Each small air cylinder has two of these, one for each chamber, so 40,000 are needed a year.

- Groove on the piston: 19 mm across and 3.5 mm wide. On the pressure side is a 23 mm flange, over which the seal is stretched; behind it is a 24.5 mm land.
- Cylinder bore: 25 mm, honed and anodised, with a lead-in cone that opens to 25.8 mm.
- Pressure from one side only, 1 to 10 bar. Drag must be small enough for the cylinder to start at 1 bar.
- Speed up to 0.4 m/s, dry air, greased once for life, 0 to 60 °C.
- Customers should be able to replace it with a standard 25 x 19 x 3.25 mm seal.

With pressure from one side, a U-cup seals with little preload: the air spreads its lips and relaxes them again. The free lips measure 18.4 and 25.4 mm, so they press lightly on the 19 mm groove and the 25 mm bore even without air. The heel is 24.6 mm across and stays 0.2 mm off the bore, which keeps drag to the lip.

Nitrile rubber is my choice because the seal must stretch from 18.4 to 23 mm, a quarter, to pass the flange, and then recover. At 3.25 mm long it has 0.25 mm of room in the groove.

It is pressed and cured in a two-part mould. Each lip ends in a flat 0.65 mm wide, where the mould parts, so flash stays away from the sealing edges. A bevel 0.3 mm long on the outer lip helps the seal into the lead-in when it enters lips first.

The part in CadQuery (millimetres):

```python
"""Piston seal. U-cup with its heel on z = 0."""

import cadquery as cq

BORE = 25
GROOVE_D = 19
PISTON_SEAL_L = 3.25
LIP_T, LIP_SQUEEZE, LIP_BEVEL, HEEL_PLAY = 0.8, 0.3, 0.3, 0.2
BORE_SQUEEZE = 0.2  # the piston seal's outer lip, which grows when the seal is stretched on

inner, outer, top = GROOVE_D / 2 - LIP_SQUEEZE, BORE / 2 + BORE_SQUEEZE, PISTON_SEAL_L
middle, root, heel = (inner + outer) / 2, GROOVE_D / 2, BORE / 2 - HEEL_PLAY

# A closed (radius, z) outline, revolved about z.
result = (
    cq.Workplane("XZ")
    .polyline([
        (root, 0), (heel, 0), (heel, top / 2), (outer, top - LIP_BEVEL), (outer - LIP_BEVEL / 2, top),
        (outer - LIP_T, top), (middle + LIP_BEVEL, top / 2), (middle - LIP_BEVEL, top / 2),
        (inner + LIP_T, top), (inner + LIP_BEVEL / 2, top), (inner, top - LIP_BEVEL), (root, top / 2),
    ])
    .close()
    .revolve(360, (0, 0, 0), (0, 1, 0))
)
```
